On the lid of a pressure tank a 5 mm level rod passes through an O-ring in an open seat, 8.3 mm wide, and the air at 7 bar pushes the rod out with 14 N. A guide on the lid has to keep the rod upright, hold the ring in its seat, stop the rod from creeping, and locate a square steel tube, 35 mm outside with 1.5 mm walls, that stands over it and the rod. The lid offers two M4 threads 8 mm to each side of the rod and 8 mm behind it, the tube a hole for one M4 screw at its front, 8 mm above the lid, and 300 guides are needed a year.

One block can do all four jobs if it fills the tube's inside. It is 31.8 mm square, 0.2 mm less than the tube's bore, and 16 mm high, milled from aluminium bar and anodised. Its corners are rounded to 2 mm.

A reamed bore of 5.1 mm guides the rod over the full height, with a lead-in at the top. The flat underside covers the ring's seat, so the pressure can't push the ring out.

Against creeping, an M4 hole runs in from one side to the bore, at mid-height. A soft pad and a set screw go in there and are set to drag more than the 14 N. The tube hides that screw, so it is adjusted before the tube goes on.

Two counterbored M4 screws hold the block to the lid with their heads below its top. Another M4 thread, in the front face, takes the tube's screw.

CAD program (CadQuery, mm):

```python
"""Rod guide."""

import math
import cadquery as cq

G18, G14, OUTLET_THREAD = 9.73, 13.16, 24  # 1/8 and 1/4 pipe threads; M24 x 1.5
PITCH = {3: 0.5, 4: 0.7, 5: 0.8, 6: 1, 8: 1.25, G18: 0.907, 10: 1.5, G14: 1.337, OUTLET_THREAD: 1.5}
CORE = {3: 2.5, 4: 3.3, 5: 4.2, 6: 5, 8: 6.8, G18: 8.8, 10: 8.5, G14: 11.8, OUTLET_THREAD: 22.5}
CLEAR = {3: 3.4, 4: 4.5, 5: 5.5, 6: 6.6, 8: 9, 10: 11}
SUNK = {3: (6.5, 3), 4: (8, 4.4), 5: (9.5, 5.2), 6: (11, 6.2), 8: (14, 8.5)}  # counterbore, depth
LEAD_IN = 0.3
UPRIGHT = 35
UPRIGHT_WALL = 1.5
ROD_GUIDE_H = 16
ROD_GUIDE_SCREWS = [(-8, 8), (8, 8)]
ROD_D = 5


def blind_thread(d, depth):
    """(radius, depth) corners of a tapped blind hole: the thread, three pitches of core and the drill's point."""
    core, floor = CORE[d] / 2, round(depth + 3 * PITCH[d], 1)
    return [(d / 2, 0), (d / 2, depth), (core, depth), (core, floor), (0, floor + core * math.tan(math.radians(31)))]


side = UPRIGHT - 2 * UPRIGHT_WALL - 0.2
bore = ROD_D + 0.1

guide = (
    cq.Workplane("XY")
    .box(side, side, ROD_GUIDE_H, centered=(True, True, False))
    .edges("|Z")
    .fillet(2)
    .faces(">Z")
    .workplane(origin=(0, 0, ROD_GUIDE_H))
    .cskHole(bore, bore + 2 * LEAD_IN, 90)
    .pushPoints(ROD_GUIDE_SCREWS)
    .cboreHole(CLEAR[4], *SUNK[4])
)

# for the brake pad and its screw
brake = cq.Workplane("YZ", origin=(0, 0, ROD_GUIDE_H / 2)).circle(4 / 2).extrude(side / 2)

thread = (
    cq.Workplane("XY", origin=(0, -side / 2, ROD_GUIDE_H / 2))
    .polyline([(0, 0)] + blind_thread(4, 8))
    .close()
    .revolve(360, (0, 0, 0), (0, 1, 0))
)

result = guide.cut(brake).cut(thread)
```
